A raised sheet cover over a lifter's gearmotor meets a lower centre plate, and the step between them has to be closed. Heights are from the girder's top, widths from its middle.

1. The centre plate is 400 mm wide to each side up to 472 mm, then slopes to 319 mm at 578 mm. The part is fixed flat on its face.
2. The cover's inside is 413 mm out up to 601 mm, then bevels to 383 mm at 631 mm. In front the enclosure goes down to -379 mm; at the rear it ends on a roof at 308 mm.
3. Openings in the centre plate must stay free: 250 mm to each side from 33 to 223 mm, and 275 to 345 mm out from -342 to -22 mm.
4. It carries three M8 fixing lugs for the cover, 10 mm deep, along its outer edge, and one end of a front panel.
5. Indoors, dusty. 12 a year.

Only a step of 13 mm at the sides, 53 mm on top and up to 89 mm at the sloped corners is open, so a full wall would waste sheet and cover the cable openings. An arch does it: its outer edge follows the cover, and its inner edge laps the centre plate by 27 to 31 mm all round, enough to weld on without exact fitting.

That makes the side bands 40 mm wide and the top band 80 mm. The lugs are only 10 mm deep and land fully on the side bands. The front leg runs down to the enclosure's lower edge, where the panel joins it, and the rear leg stops on the roof.

I laser cut it from 4 mm S235. It is backed by the centre plate, so it needs no folds. The inner corners are rounded by 20 mm and the outer ones by 6 mm, so that the cover's bends pass over them.

The model, in build123d:

```python
"""Drive arch. Closes the step between the centre plate and the raised cover.

x runs across from the middle, with the front toward -x. y is the height, with the girder's top at y = 1692.
The face at z = 0 lies on the centre plate.
"""

import math
from build123d import *

CENTRE_CREASE, CENTRE_ROOF = 2164, (319, 2268)
COVER_Z = 1313
HOUSE_HALF = 413
HOUSE_TOP = 2323
HOUSE_BEVEL = 30
HOUSE_T = 4
HOOD_TOP = 2000
CUT = Mode.SUBTRACT


def blend(a, b, c, r):
    """Start, middle and end of the arc of radius r that rounds the corner b between a and c."""
    p, q = (a - b).normalized(), (c - b).normalized()
    half = math.radians(p.get_angle(q)) / 2
    return b + p * (r / math.tan(half)), b + (p + q).normalized() * (r / math.sin(half) - r), b + q * (r / math.tan(half))


def outline(*corners):
    """A face through corners (x, y), or (x, y, r) where one is rounded."""
    if sum(a[0] * b[1] - a[1] * b[0] for a, b in zip(corners, corners[1:] + corners[:1])) < 0:
        corners = corners[::-1]
    at = [Vector(*c[:2]) for c in corners]
    runs = [blend(at[k - 1], at[k], at[(k + 1) % len(at)], c[2]) if len(c) > 2 else (at[k],) for k, c in enumerate(corners)]
    edges = []
    for run, following in zip(runs, runs[1:] + runs[:1]):
        if len(run) > 1:
            edges.append(Edge.make_three_point_arc(*run))
        if (run[-1] - following[0]).length > 1e-6:
            edges.append(Edge.make_line(run[-1], following[0]))
    return Face(Wire(edges))


def both(*half):
    """Corners of one half, followed by their mirror images in x."""
    return (*half, *((-c[0], *c[1:]) for c in half[::-1]))


def core_depth(hole):
    """How deep the tap drill goes in a blind hole."""
    return hole.depth + 3 * hole.pitch


def core_d(hole):
    d = hole.d - hole.pitch
    return round(d + 0.01, 1) if d <= 13 else d


def drill(holes):
    tools = []
    for hole in holes:
        plane = Plane(origin=hole.at, z_dir=hole.along)
        tools.append(Solid.make_cylinder(hole.d / 2, hole.depth, plane))
        if hole.pitch and not hole.through:
            r = core_d(hole) / 2
            tools += [Solid.make_cylinder(r, core_depth(hole), plane), Solid.make_cone(r, 0, 0.6 * r, plane.offset(core_depth(hole)))]
    add(tools, mode=CUT)


def plate(face, t, holes=()):
    """A flat piece: its outline, its thickness, then its drilled holes."""
    with BuildPart() as part:
        with BuildSketch():
            add(face)
        extrude(amount=t)
        if holes:
            drill(holes)
    return part.part


HOUSE_ROOF = both((-HOUSE_HALF + HOUSE_BEVEL, HOUSE_TOP), (-HOUSE_HALF, HOUSE_TOP - HOUSE_BEVEL))


def house_top():
    return [(-HOUSE_HALF, COVER_Z), *((*HOUSE_ROOF[k], 6) for k in (1, 0, 3, 2)), (HOUSE_HALF, HOOD_TOP)]


arch = both((HOUSE_HALF - 110, CENTRE_ROOF[1] - 25, 20), (HOUSE_HALF - 40, CENTRE_CREASE - 15, 20))

result = plate(outline(*house_top(), (arch[1][0], HOOD_TOP), arch[1], arch[0], arch[3], arch[2], (arch[2][0], COVER_Z)), HOUSE_T)
```
